When a trolley's castor beam rocks, its rising end has to lift a spring stirrup. Design the piece on the beam's end that does this. The datum is the spring's upright axis, 277 mm from the beam's pivot.

The spring is 30 mm in diameter and passes down through the new piece. The stirrup's two legs stand ahead of and behind it, 42 mm over their outsides. At the top they turn outward into ears, 72 mm overall and 30 mm long across the trolley, with a 3 mm radius under each bend. The ears' undersides are level with the underside of the beam, a 40 mm wide steel tube that ends 23 mm inboard of the axis. A castor bracket's steel face stands 45 mm inboard, and the trolley's plastic skirt 22 mm outboard.

The beam rocks 2 degrees. The spring pushes back with 400 N, rising to 560 N. 600 a year.

Two prongs that straddle the spring can lift both ears evenly, so this is a flat fork, laser-cut from 6 mm S235 and welded under the beam and against the castor bracket.

It is 72 mm wide, like the ears. The slot is 49 mm wide: its edges stand 24.5 mm from the middle, just past the ears' bend radius, which ends at 24. Each prong is then 11.5 mm wide and bears on the flat of its ear. The slot's inner end is 19 mm from the axis, 4 mm clear of the spring. Its outer end is open, so the spring slides in from the side.

The tips reach 10 mm past the axis, 12 mm short of the skirt. As the beam tilts, the load moves to the tips: 280 N at 29 mm on an 11.5 x 6 section gives 118 MPa, half of yield. Corners of 4 mm radius ease the stress at the roots.

CAD program (FreeCAD, mm):

```python
"""Beam fork. About the spring's axis; its prongs lift the stirrup's ears."""

import FreeCAD as App
import Part
from FreeCAD import Vector

RAIL_X = 277
CASTOR_X = 171
SEAT = (122, 100)
SPRING_D = 30
STIRRUP_T, STIRRUP_INSIDE, STIRRUP_W = 3, 36, 72
FORK_T = 6
FORK_XS = (CASTOR_X + SEAT[0] / 2, RAIL_X + 10)

root, tip = (x - RAIL_X for x in FORK_XS)
fork = Part.makeBox(tip - root, STIRRUP_W, FORK_T, Vector(root, -STIRRUP_W / 2, 0))

slot_l = SPRING_D + 8
slot_w = STIRRUP_INSIDE + 4 * STIRRUP_T + 1
fork = fork.cut(Part.makeBox(slot_l, slot_w, FORK_T, Vector(-slot_l / 2, -slot_w / 2, 0)))

upright = [e for e in fork.Edges if e.BoundBox.ZLength > FORK_T / 2]
fork = fork.makeFillet(4, upright)

result = fork
Part.show(result)
```
